Each phase of an energy meter has a small ring transformer that scales its current down for the metering chip. Needed here is the magnetic core.

- Primary: one straight wire through the middle, 50 Hz, up to 6 A. Small currents, down to 0.01 A, must also be measured.
- Secondary: 2,000 turns round the core, 3 mA at 6 A. Its circuit has about 200 ohm in all, winding included.
- The winding adds 0.8 mm in the bore, 0.6 mm outside and 0.8 mm on each end face.
- The wound core drops into a cup with a ring-shaped room: 4.4 mm inner and 11.4 mm outer diameter, 8.1 mm deep. It is then potted.
- The core must bear the pull of the wire while it is wound.
- -25 to +55 °C.
- 150,000 a year.

Any current spent on magnetising the core is missing from the reading, and most of all near 0.01 A. That calls for very high permeability and a path without an air gap. I wind a closed ring from nanocrystalline iron ribbon, 0.02 mm thick, and anneal it in a magnetic field. The annealed ribbon is brittle, so resin seals the ring before the wire goes on.

The ring measures 6.4 mm inside, 9.6 mm outside and 4 mm high, a section of 1.6 x 4 = 6.4 mm². At 6 A the secondary needs 0.003 x 200 = 0.6 V, so the flux density is 0.6 / (4.44 x 50 x 2000 x 6.4e-6) = 0.21 T. Gaps between the layers raise it somewhat, but it stays far below saturation at about 1.2 T.

With its winding the bore is still 4.8 mm wide and passes over the cup's 4.4 mm centre. Outside, the coil reaches 10.8 mm in a room of 11.4 mm, which leaves 0.3 mm all round for the potting.

CAD program (build123d, mm):

```python
"""CT core."""

from build123d import *

ADD = Mode.ADD
DRAFT = 0.6
CUP_WALL = 0.9
CORE_ID = 6.4
CORE_OD = 9.6
CORE_H = 4
COIL_H = 5.6


def pad(z0, z1, size, *places, r=0, taper=DRAFT, on=Plane.XY, mode=ADD):
    """Extrudes a circle (diameter), rectangle (x, y) or polygon at each place from z0 to z1; its draft narrows it on the way."""
    with BuildPart(mode=Mode.PRIVATE) as block:
        with BuildSketch():
            if isinstance(size, list):
                Polygon(*size, align=None)
            elif not isinstance(size, tuple):
                Circle(size / 2)
            elif r:
                RectangleRounded(*size, r)
            else:
                Rectangle(*size)
        extrude(amount=abs(z1 - z0), taper=taper if abs(z1 - z0) > 2 else 0)
    add([on.location * Pos(x, y, z0) * Rot(Y=180 * (z1 < z0)) * block.part for x, y in places or [(0, 0)]], mode=mode)


low = CUP_WALL + (COIL_H - CORE_H) / 2
with BuildPart() as core:
    pad(low, low + CORE_H, CORE_OD, taper=0)
    Hole(CORE_ID / 2)

result = core.part
```
